The right side of a robot's forearm is open for wiring and needs a lid that looks like part of the arm.

Datum: the wrist axis, and the flat seam on the casting, which is square to that axis.

- Seam outline: from 169 mm behind the axis to a round nose about 34 mm ahead of it; some 88 mm high at the rear and 77 mm at the axis.
- Threads: four M3 in the seam, 28 mm behind the axis at ±35.5 mm height, and 163 mm behind at ±37.5 mm.
- Under the lid, a bearing flange 54 mm across with its screw heads stands 6 mm above the seam. A moving loop of wires reaches 12 mm. It is tied to a post that turns with the wrist, 6.5 mm off the axis; the screw head on that post reaches 16 mm.
- For the gate's stub the casting has a relief in the seam's rear edge, at mid-height: 10 mm wide, 4 mm long and 0.6 mm deep.
- It comes off for service with a hex key.
- Protection IP40, indoors; no load but knocks.
- 600 a year, white.

A shallow, double-curved shell in a fixed colour, 600 times a year, is a job for injection moulding. PC-ABS takes knocks and needs no paint.

The cover is a dome 2.5 mm thick, thinning to about 2.1 mm at the nose, that carries on the casting's curves from the seam. It rises about 21 mm, so some 18 mm remain inside and the wire loop can move freely under it. The post's screw head comes closest: where it swings toward the nose, it clears the dome by about 0.9 mm.

All surfaces open toward the seam. The rear end wall leans by 2° and its outer edge is rounded, so a plain two-plate mould without slides releases the part. The gate sits under that end wall, out of sight, and its trimmed stub lies in the casting's relief.

The four screws lie in open bays at the rim. Each head bears on 2.5 mm of plastic close to the casting, so the screws stay short and a key reaches them straight on. The bays widen outward and need no moving cores either. Holes of 3.4 mm leave play for the scatter of the moulding's shrinkage; the mould is cut larger for the shrinkage itself.

The part in FreeCAD (millimetres):

```python
"""Right forearm cover.

The origin lies on the wrist axis: x runs forward, y along the axis to the robot's left, z up.
The seam is at y = -37, and the cover rises from it toward -y.
"""

import math
import FreeCAD as App
import Part
from FreeCAD import Vector

COVER_WALL = 2.5
DRAFT, BLEND = 2, 4
SCREW_D, CLEAR_D = 3, 3.4


def polar(radius, angle, centre=(0, 0)):
    return centre[0] + radius * math.cos(math.radians(angle)), centre[1] + radius * math.sin(math.radians(angle))


def beyond(level):
    """All that lies past a level, toward -y."""
    return Part.makeBox(400, 100, 200, Vector(-250, level - 100, -100))


def between(a, b, share):
    return tuple(u + (v - u) * share for u, v in zip(a, b))


def softened(rows):
    """Rows of sizes with their corners cut, so that a loft through them doesn't bulge."""
    return [rows[0], *[between(a, b, share) for a, b in zip(rows, rows[1:]) for share in (0.25, 0.75)][1:-1], rows[-1]]


FORE_REAR = -169
FORE_SEAM = 37
FORE_ROWS = ((-180, 50, 49, 3.4, 52, 3.3), (-150, 49.6, 60, 3, 54, 3.2), (-120, 49.2, 69, 2.7, 55.5, 3.2), (-90, 48.8, 72.5, 2.55, 57, 3.2),
             (-60, 48.4, 73.5, 2.55, 58, 3), (-30, 48, 74, 2.65, 58.5, 2.6), (0, 47.5, 73.5, 2.7, 58, 2.2))
FORE_NOSE, NOSE_SKEW = 52, 12  # the nose is an ellipse, which leans so that the left cheek is the longer
FORE_RIDGE = 0.5  # the forearm's top and bottom rise so much toward its middle, where the casting's mould parts
SWELLING_SPOT, SWELLING_D, SWELLING_RISE = (-78, 9), 76, 7  # on the forearm's left side, over a motor's pulley; this cover has none of it


def forearm_section(x, half, left, left_fullness, right, right_fullness, count=64):
    """A cross-section of two full domes; the left one carries the swelling."""
    spots, skew = [], max(x, 0) / FORE_NOSE * math.tan(math.radians(NOSE_SKEW))
    for k in range(count):
        c, s = polar(1, 270 + 360 * k / count)
        width, fullness, rise = (left, left_fullness, SWELLING_RISE) if c > 0 else (right, right_fullness, 0)
        reach = (abs(c) ** fullness + abs(s) ** fullness) ** (-1 / fullness)
        y, z = width * c * reach, (half + FORE_RIDGE * (1 - abs(c)) ** 4) * s * reach
        off = min(2 * math.dist((x, z), SWELLING_SPOT) / SWELLING_D, 1)
        spots.append(Vector(x + skew * y, y + rise * (1 - off ** 4) ** 3, z))
    curve = Part.BSplineCurve()
    curve.interpolate(Points=spots, PeriodicFlag=True, Parameters=[float(k) for k in range(count + 1)])
    return Part.Wire([curve.toShape()])


def forearm_skin(wall=0):
    rows = [(x, half - wall, left - wall, left_fullness, right - wall, right_fullness) for x, half, left, left_fullness, right, right_fullness in FORE_ROWS]
    x, half, left, left_fullness, right, right_fullness = rows[-1]
    nose = [((FORE_NOSE - wall) * s, half * c, left * c, left_fullness, right * c, right_fullness) for c, s in (polar(1, angle) for angle in range(9, 73, 9))]
    sections = [forearm_section(*row) for row in softened(softened(softened(rows))) + nose]
    return Part.makeLoft(sections, True, False, False, 8)


RIGHT_COVER_SCREWS = ((-28, 35.5, 80), (-28, -35.5, 280), (-163, 37.5, 135), (-163, -37.5, 225))
COVER_SEAT = 2.5  # plastic under a screw's head
NOTCH_REACH, NOTCH_FLARE = 16, 4


def end_wall(x):
    """All that lies past the cover's drafted end, which stands on the seam at x."""
    box = Part.makeBox(100, 200, 200, Vector(x - 100, -FORE_SEAM - 100, -100))
    return box.rotated(Vector(x, -FORE_SEAM, 0), Vector(0, 0, 1), DRAFT)


def notch_outline(x, z, angle, r, y):
    """The outline round a screw's head and a larger circle outside the cover, as a belt runs."""
    turn = math.degrees(math.acos(-NOTCH_FLARE / NOTCH_REACH))
    far = polar(NOTCH_REACH, angle, (x, z))
    head = [Vector(a, y, b) for a, b in (polar(r, angle + t, (x, z)) for t in (turn, 180, 360 - turn))]
    mouth = [Vector(a, y, b) for a, b in (polar(r + NOTCH_FLARE, angle + t, far) for t in (-turn, 0, turn))]
    return Part.Wire([
        Part.Arc(*head).toShape(),
        Part.LineSegment(head[2], mouth[0]).toShape(),
        Part.Arc(*mouth).toShape(),
        Part.LineSegment(mouth[2], head[0]).toShape(),
    ])


def screw_notches(wall=0):
    """Open bays at the cover's rim, in which the screws' heads lie."""
    r = SCREW_D * 0.75 + 1.1 + wall
    start, end = -FORE_SEAM - (COVER_SEAT - 3 * wall), -FORE_SEAM - 45
    spread = (start - end) * math.tan(math.radians(DRAFT))
    return [Part.makeLoft([notch_outline(x, z, angle, r, start), notch_outline(x, z, angle, r + spread, end)], True, True)
            for x, z, angle in RIGHT_COVER_SCREWS]


def forearm_cover_form(wall):
    """The dome beyond the seam, with its drafted and rounded end."""
    form = forearm_skin(wall).common(beyond(-FORE_SEAM + wall + 3))
    form = form.cut(end_wall(FORE_REAR + wall))
    end = min(form.Faces, key=lambda f: f.CenterOfMass.x)
    form = form.makeFillet(BLEND - wall, [max(end.Edges, key=lambda e: e.Length)])
    form = form.common(beyond(-FORE_SEAM + wall))
    for notch in screw_notches(wall):
        form = form.cut(notch)
    return form


result = forearm_cover_form(0).cut(forearm_cover_form(COVER_WALL))
for x, z, angle in RIGHT_COVER_SCREWS:
    result = result.cut(Part.makeCylinder(CLEAR_D / 2, COVER_SEAT + 1.5, Vector(x, -FORE_SEAM + 1, z), Vector(0, -1, 0)))
Part.show(result)
```
